This tray carries one disc under the print heads of a desktop disc printer. Datum: disc centre x = y = 0, top of the metal carrier plate z = 0.

- Disc: 120 x 1.2 mm, with a stacking ring 0.2 mm deep and up to 36 mm across below. Its top lies at z = 6.3; the nozzles pass at z = 7.8. It may arrive 1.5 mm off centre.
- The picker's nose, 15 mm across, reaches 5.8 mm below the disc's top.
- Carrier: 127 mm wide at the front, M3 nuts at (±50, -70) and (±50, 135).
- Rails beside the tray start at x = ±64 and rise to z = 2.7.
- Drive belt: 6 mm wide, 2 mm tooth pitch, at x = 95, teeth down from z = 2.6; 22 N peak.
- Steel stops at x = 89, up to z = 6, end the 165 mm stroke. The front one ends at y = 136.
- A leaf spring with a 2.2 mm screw mounts at x = 75.6, y = 143, z = -2.5, and presses on the rail at x = 71.
- 3,000 a year.

Seat, belt grip, stop and spring mount must keep their places relative to each other, so one moulding holds them all. PC-ABS is stiff and tough enough for a shallow tray 228 mm long. The skin is 2.4 mm, with ribs and screw posts reaching down to the carrier.

The seat is 124.4 mm wide at its mouth and about 120.6 mm at its floor. A disc up to 2.2 mm off centre slides in and ends with 0.3 mm play. A 40 mm relief clears the stacking ring, and a 22 mm opening lets the nose through.

At the right rear an ear crosses over the rail. Its slot has six grooves for the belt, so 22 N puts 3.7 N on each tooth. The same ear meets the steel stops. A slide forms the slot. A lug beside the rail takes the leaf spring; its pilot hole is drilled afterwards.

CAD program (FreeCAD, mm):

```python
"""Print tray. x and y are as in the brief; the carrier's top, the brief's z = 0, lies at z = 126.5 here."""

import math
import FreeCAD as App
import Part
from FreeCAD import Vector

DISC_D = 120
DISC_T = 1.2
TRAY_TOP = 132.8
DRAFT = 0.6
LEAST_DRAFT = 0.52
CLEAR = 3.4
SMALL_PILOT = 1.7
BELT_PITCH = 2
PULLEY_R = 6.1
BELT_W = 6
TOOTH_H = 0.75
BELT_SLOT = 0.75
LEAF_W = 8
LEAF_REACH = 4.6
LEAF_LUG = 4.3
LEAF_HEEL = 4.5
LEAF_FOOT = 5.5
TRAY_LEAF = (143, 124)
TRAY_HALF, TRAY_FRONT, TRAY_BACK, CARRIER_Z, CARRIER_T, RUNNER_X = 63, -78, 150, 124.5, 2, 68
TRAY_SCREWS, TRAY_SCREW_Z = [(s * 50, y) for s in (1, -1) for y in (-70, 135)], 129
FEED_Z = 123
RAIL_WEB = 3
BED_TAB_X = 89.5
EAR_Y = 136
TRAY_BELT_X = BED_TAB_X + 5.6
EAR_END = TRAY_BELT_X + BELT_W / 2 + 1


def rect(a0, a1, b0, b1):
    return [(a0, b0), (a1, b0), (a1, b1), (a0, b1)]


def both(half):
    """An outline from its right half."""
    return half + [(-x, y) for x, y in half[::-1]]


def belt_slot(start, end, z):
    """A slot for the belt's backing, with grooves under it for its teeth."""
    teeth = [start + 2 + BELT_PITCH * k for k in range(int((end - start - 2) / BELT_PITCH))]
    grooves = [corner for a in teeth for corner in ((a - 0.65, z), (a - 0.4, z - TOOTH_H), (a + 0.4, z - TOOTH_H), (a + 0.65, z))]
    return [(start, z), *grooves, (end, z), (end, z + BELT_SLOT), (start, z + BELT_SLOT)]


def outline(z, corners, inset=0.0):
    """A closed wire at height z through convex, counterclockwise corners, its sides moved in by inset."""
    points = [Vector(x, y, z) for x, y in corners]
    moved = []
    for before, point, after in zip(points[-1:] + points[:-1], points, points[1:] + points[:1]):
        u = (point - before).normalize()
        v = (after - point).normalize()
        moved.append(point + Vector(-u.y - v.y, u.x + v.x, 0) * (inset / (1 + u.dot(v))))
    return Part.makePolygon(moved + moved[:1])


def prism(z, corners, depth, taper=0.0, inset=0.0):
    """Extrudes an outline; it narrows by taper degrees as it goes."""
    end_inset = inset + abs(depth) * math.tan(math.radians(taper))
    return Part.makeLoft([outline(z, corners, inset), outline(z + depth, corners, end_inset)], True, True)


def block(x0, x1, y0, y1, z0, z1):
    return Part.makeBox(x1 - x0, y1 - y0, z1 - z0, Vector(x0, y0, z0))


def pegs(z, centres, d, depth, taper=0.0):
    """Round bosses of diameter d from height z, narrowing by taper degrees."""
    tip = d / 2 - abs(depth) * math.tan(math.radians(taper))
    way = Vector(0, 0, math.copysign(1, depth))
    seats = [Vector(x, y, z) for x, y in centres]
    if taper:
        return [Part.makeCone(d / 2, tip, abs(depth), s, way) for s in seats]
    return [Part.makeCylinder(d / 2, abs(depth), s, way) for s in seats]


def tray_belt_slot():
    """The belt's slot; it is open to the right."""
    x = TRAY_BELT_X - BELT_W / 2 - 0.2
    points = [Vector(x, y, z) for y, z in belt_slot(EAR_Y - 0.5, TRAY_BACK + 0.5, FEED_Z + PULLEY_R)]
    return Part.Face(Part.makePolygon(points + points[:1])).extrude(Vector(10, 0, 0))


def tray_outline():
    return both([(TRAY_HALF - 5, TRAY_FRONT), (TRAY_HALF, TRAY_FRONT + 5), (TRAY_HALF, TRAY_BACK)])


drilled = True

low, skin, shape = CARRIER_Z + CARRIER_T, 2.4, tray_outline()
tray = prism(low, shape, TRAY_TOP - low, 1)
tray = tray.cut(prism(low, shape, TRAY_TOP - low - skin, 1, 2.2))
tray = tray.fuse(pegs(TRAY_TOP - 1, [(0, 0)], DISC_D + 3.6, -DISC_T - skin + 1))
for y in (-67, 70, 100):  # ribs
    tray = tray.fuse(prism(TRAY_TOP - 1, rect(-44, 44, y - 0.7, y + 0.7), low - TRAY_TOP + 1, DRAFT))
tray = tray.fuse(pegs(TRAY_TOP - 1, TRAY_SCREWS, 9.6, low - TRAY_TOP + 1, 1))
tray = tray.fuse(pegs(TRAY_TOP - 2, [(0, 0)], 38, low - TRAY_TOP + 2, 1))
tray = tray.removeSplitter()
tray = tray.cut(pegs(low, [(0, 0)], 35, 2.7))
tray = tray.cut(pegs(TRAY_TOP, [(0, 0)], DISC_D + 4.4, -DISC_T, 58))  # seat of the disc, with its lead-in
tray = tray.cut(pegs(TRAY_TOP, [(0, 0)], 40, -DISC_T - 0.4))  # relief for the stacking ring
tray = tray.cut(pegs(TRAY_TOP, [(0, 0)], 22, -5))
tray = tray.cut(pegs(TRAY_TOP, TRAY_SCREWS, 6.2, TRAY_SCREW_Z - TRAY_TOP))
tray = tray.cut(pegs(low, TRAY_SCREWS, CLEAR, 4, -1))
tray = tray.fuse(block(TRAY_HALF - 1, EAR_END, EAR_Y, TRAY_BACK, TRAY_TOP - 3, TRAY_TOP))  # the ear holds the belt
tray = tray.fuse(block(BED_TAB_X + 0.6, EAR_END, EAR_Y, TRAY_BACK, TRAY_TOP - 6.1, TRAY_TOP - 2))
tray = tray.removeSplitter()
tray = tray.cut(tray_belt_slot())
(y, z), face = TRAY_LEAF, RUNNER_X + RAIL_WEB + LEAF_REACH  # lug and stop of the side spring
tray = tray.fuse(prism(TRAY_TOP - 3, rect(face - LEAF_LUG, face + 0.04, y - LEAF_FOOT + 0.5, y + LEAF_HEEL), z - LEAF_W / 2 - TRAY_TOP + 3, LEAST_DRAFT))
tray = tray.fuse(block(face - 1, face + 1.2, y - LEAF_FOOT + 0.5, y + LEAF_HEEL, z + LEAF_W / 2 + 0.1, TRAY_TOP - 3))
if drilled:
    tray = tray.cut(Part.makeCylinder(SMALL_PILOT / 2, LEAF_LUG + 2, Vector(face + 1, y, z), Vector(-1, 0, 0)))

result = tray.removeSplitter()
Part.show(result)
```
